The cover closes the belt drive in the side of a robot's wrist. Origin on the wrist's tilting axis, x toward the torch, z up.

The opening runs from x = −174 to 31.5 and is 63 mm high. The machined face round it reaches from about x = −215 to 39.5 and to z = ±41.5; its front corners are bevelled from (23, ±41.5) to (39.5, ±23). Ten M4 threads, 8 mm deep, stand at x = −30, −83 and −135 with z = ±36.5, and at x = −180 and 29 with z = ±24. A 4 mm hole at x = 36, z = 0 goes through the wall to the outside; with the cover off, a gauge pin enters it to set the wrist's zero.

The ends of two turning pulleys, at x = 0 and −142.5, lie only 0.7 mm below the face. Someone may lean on the cover with 100 N. It has to keep out spatter and dust on a bead of liquid gasket, and comes off whenever the belt is tensioned. It rides at the arm's end, so keep it light. Yearly number: 300.

With pulleys 0.7 mm behind it, the cover must be flat inside and stiff enough not to be pushed onto them.

Aluminium 5052 of 2 mm does it. Taking the 63 mm opening as simply supported, 100 N in the middle bends it by 0.017 × 100 × 63² / 51,300 = 0.13 mm, where 51,300 N mm is the sheet's bending stiffness.

The outline is 225 by 82 mm and stays inside the machined face, so no edge overhangs to catch on a fixture. Its front corners follow the face's bevels. Above and below the opening 9.5 mm of overlap remains for the gasket bead. At the front it is 6.5 mm, and the pin hole takes the outer 4 mm of that; there the bead must run between hole and opening, on the 2.5 mm that is left, or dust gets in through the hole.

Ten 4.5 mm holes take the M4 screws, at most 61 mm from one to the next, which keeps the bead pressed.

It is a flat blank, laser-cut and powder coated.

CAD program (CadQuery, mm):

```python
"""Side cover, drawn flat: y is the brief's z; the outer face lies at z = 0, and z runs into the wrist."""

import cadquery as cq


def grid(us, vs):
    return [(u, v) for u in us for v in vs]


COVER_SCREWS = grid((-30, -83, -135), (-36.5, 36.5)) + grid((-180, 29), (-24, 24))
COVER_NOSE = [(22, -41), (38, -23), (38, 23), (22, 41)]
SIDE_COVER = [(-187, -28), (-174, -41), *COVER_NOSE, (-174, 41), (-187, 28)]

t = 2

sheet = (
    cq.Workplane("XY")
    .polyline(SIDE_COVER)
    .close()
    .extrude(t)
    .edges("|Z")
    .edges(cq.selectors.BoxSelector((20, -42, -1), (40, 42, t + 1)))
    .fillet(12)
    .edges("|Z")
    .edges(cq.selectors.BoxSelector((-188, -42, -1), (-173, 42, t + 1)))
    .fillet(4)
    .faces(">Z")
    .workplane(origin=(0, 0, 0))
    .pushPoints(COVER_SCREWS)
    .hole(4.5)
)

result = sheet
```
